This lid closes the contact side of a motor overload relay and carries its current scale. Datum: centre of the 80.1 × 49.1 deck it stands on, (x, y), z up, mm.

- Live contacts reach z = 8.1 for y below −4. Terminal screws at (−28.5, 3) and (−10, 3), with 7 mm plates, stay reachable.
- Screws: 2.2 tapping from above at (−28.5, −19.5), 2.9 tapping from below at (32, 5).
- Reset bar passes through: Ø5 (13.5, −17.7), Ø4.15 (−18.5, −17.7) and (−6, −16.5), Ø2.8 (−35, −11.5). A Ø9 clip on the first pulls up on the lid's underside, at z = 9, with 1.2 N.
- Dial: shank Ø9.2 at (20.5, 11), under a Ø16 head that starts at z = 11.3, with a lug of radius 6.6 spanning 30°, from z = 9 to 11.3. Stop it at ±105° from −y. Scale 1.5 to 4.5 A.
- Trip flag 8 × 3 at (5.5, 16); a screwdriver must reach under its −x half from the −y side.
- Hinged dial cover: 2 mm pins on y = 22, z = 13.7, outside x = −0.5 to 36.
- 4,000 a year.

The lid must cover the live contacts yet leave two terminal screws open, so its plan is an L. It fills the deck except for the corner beyond x = −4.5 and y = −2, where the terminals are. Walls and roof are 2 mm thick, with the roof's underside at z = 9, 0.9 mm above the contacts.

Glass-filled, flame-retardant PBT insulates and stays stiff. Injection moulding gives the openings, scale and hinge in one piece; side pins form the hinge holes.

A window of 7 mm radius, spanning 240° round the dial's hole, lets the 30° lug swing 210° and stops it at both ends. Thirteen marks, 17.5° apart, divide the scale into steps of 0.25 A. They are sunk 0.3 mm, so they cannot rub off. With bare marks, the current that the dial is set to could not be read, so figures 2 mm high are sunk beside them to the same depth: 3 at the middle one, and 1.5 and 4.5 at the ends. The current rises clockwise, seen from above, as is usual on a dial, so 1.5 stands at the +x end and 4.5 at the −x end, where it clears the flag's opening by 0.5 mm. The relay board's designer is asked to wire the potentiometer to suit: 1.5 A at the +x stop, rising evenly to 4.5 A over the 210° clockwise.

The reset bar's holes have 0.3 mm or more of clearance, because the bar is guided elsewhere. A slot beside the flag admits the screwdriver. Two lugs, 3.5 mm wide, carry the cover's pins.

The model, in CadQuery:

```python
"""Relay lid. The deck, z = 0 in the brief, is at z = 80 here."""

import math

import cadquery as cq

DRAFT = 1
RELAY_DECK = 80
LID_UNDER = 89
LID_TOP = 91
SOLENOID_AT, DIAL_AT, FLAG_AT = (-6, -13.5), (20.5, 11), (5.5, 16)
DIAL_SWING, DIAL_LUG, TICKS = 105, 15, 13  # the scale, 1.5 to 4.5 A in steps of 0.25; a lug stops the dial at its ends
FINGER_AT = (-35, -11.5)
FINGER_D = 2.8
STEMS = [(13.5, -17.7), (-18.5, -17.7)]
STEM_D = 4.15
PUSHER_AT = (SOLENOID_AT[0], -16.5)
SHOULDER_D = 5  # on the first stem; the clip is pushed up to it
LID_SCREW = (-28.5, -19.5)
LID_SEAT = 82
LID_BOSS = (32, 5)
FLAP_Y = 22
FLAP_Z = 93.7
FLAP_FROM = -0.5
FLAP_TO = 36
FLAP_LUG = 3.5
FLAP_PIN_D = 2


def plan(z, at=(0, 0)):
    return cq.Workplane("XY", origin=(*at, z))


def post(d, z0, z1, at, draft=DRAFT):
    """Extrudes a circle from z0 to z1, narrowing by the draft."""
    return plan(z0, at).circle(d / 2).extrude(z1 - z0, taper=draft)


def outline(points, r):
    """A polygon, anticlockwise, with round corners."""
    return cq.Sketch().polygon([*points, points[0]]).vertices().fillet(r)


def shell_block(inset, top):
    x, y, step_x, step_y = 40 - inset, 24.7 - inset, inset - 4.5, -2 - inset
    points = [(-x, -y), (x, -y), (x, y), (step_x, y), (step_x, step_y), (-x, step_y)]
    return plan(RELAY_DECK).placeSketch(outline(points, 0.8)).extrude(top - RELAY_DECK, taper=DRAFT)


FLAP_LUGS = [(FLAP_FROM - FLAP_LUG / 2, FLAP_Y), (FLAP_TO + FLAP_LUG / 2, FLAP_Y)]


def sector(r, half):
    """Spans the angle to each side of -y."""
    x, y = r * math.sin(math.radians(half)), -r * math.cos(math.radians(half))
    return plan(LID_UNDER, DIAL_AT).lineTo(-x, y).threePointArc((0, -r), (x, y)).close()


part = shell_block(0, LID_TOP).cut(shell_block(2, LID_UNDER))

part = (
    part.union(post(8, LID_UNDER, RELAY_DECK, LID_SCREW))
    .cut(post(4.9, LID_TOP, LID_SEAT, LID_SCREW))
    .cut(post(2.4, RELAY_DECK, LID_SEAT, LID_SCREW, draft=0))
    .union(post(6.4, LID_UNDER, RELAY_DECK, LID_BOSS))
    .cut(post(2.5, RELAY_DECK, LID_UNDER, LID_BOSS))
)

for d, at in ((10, DIAL_AT), (SHOULDER_D + 0.3, STEMS[0]), (STEM_D + 0.3, STEMS[1]), (5, PUSHER_AT), (FINGER_D + 0.8, FINGER_AT)):
    part = part.cut(post(d, LID_UNDER, LID_TOP, at, draft=0))

lid = LID_TOP - LID_UNDER
part = (
    part.cut(sector(7, DIAL_SWING + DIAL_LUG).extrude(lid))
    .cut(plan(LID_UNDER, FLAG_AT).rect(8.8, 3.8).extrude(lid))
    .cut(plan(LID_UNDER, FLAG_AT).center(-2.4, -3.5).rect(4, 6).extrude(lid))  # slot for the trip test
)

ticks = (
    plan(LID_TOP, DIAL_AT)
    .polarArray(9.5, -90 - DIAL_SWING, 2 * DIAL_SWING, TICKS)
    .rect(2, 0.6)
    .extrude(-0.3)
)
part = part.cut(ticks)

# The scale's figures, 2 mm high in strokes of 0.3, from their lower left corners; drawn as outlines, so that no font is needed
POINT = [(0, 0), (0.3, 0), (0.3, 0.3), (0, 0.3)]
ONE = [(0, 0), (0.3, 0), (0.3, 2), (0, 2)]
THREE = [(0, 0), (1.2, 0), (1.2, 2), (0, 2), (0, 1.7), (0.9, 1.7), (0.9, 1.15), (0, 1.15), (0, 0.85), (0.9, 0.85), (0.9, 0.3), (0, 0.3)]
FOUR = [(0.9, 0), (1.2, 0), (1.2, 2), (0.9, 2), (0.9, 1.15), (0.3, 1.15), (0.3, 2), (0, 2), (0, 0.85), (0.9, 0.85)]
FIVE = [(0, 0), (1.2, 0), (1.2, 1.15), (0.3, 1.15), (0.3, 1.7), (1.2, 1.7), (1.2, 2), (0, 2), (0, 0.85), (0.9, 0.85), (0.9, 0.3), (0, 0.3)]
FIGURES = [  # with their places from the dial's centre; the current rises clockwise, and the relay board must read it so
    (ONE, 11.1, 0.6), (POINT, 11.7, 0.6), (FIVE, 12.3, 0.6),
    (THREE, -0.6, -13.2),
    (FOUR, -14.4, 0.6), (POINT, -12.9, 0.6), (FIVE, -12.3, 0.6),
]
for figure, x, y in FIGURES:
    part = part.cut(plan(LID_TOP, (DIAL_AT[0] + x, DIAL_AT[1] + y)).polyline(figure).close().extrude(-0.3))

lugs = cq.Sketch().push(FLAP_LUGS).rect(FLAP_LUG, 4.6).reset().vertices().fillet(0.5)
pin = (
    cq.Workplane("YZ", origin=(FLAP_FROM - FLAP_LUG, FLAP_Y, FLAP_Z))
    .circle(FLAP_PIN_D / 2)
    .extrude(FLAP_TO - FLAP_FROM + 2 * FLAP_LUG)
)
part = part.union(plan(LID_TOP).placeSketch(lugs).extrude(FLAP_Z + 2.3 - LID_TOP, taper=DRAFT)).cut(pin)

result = part
```
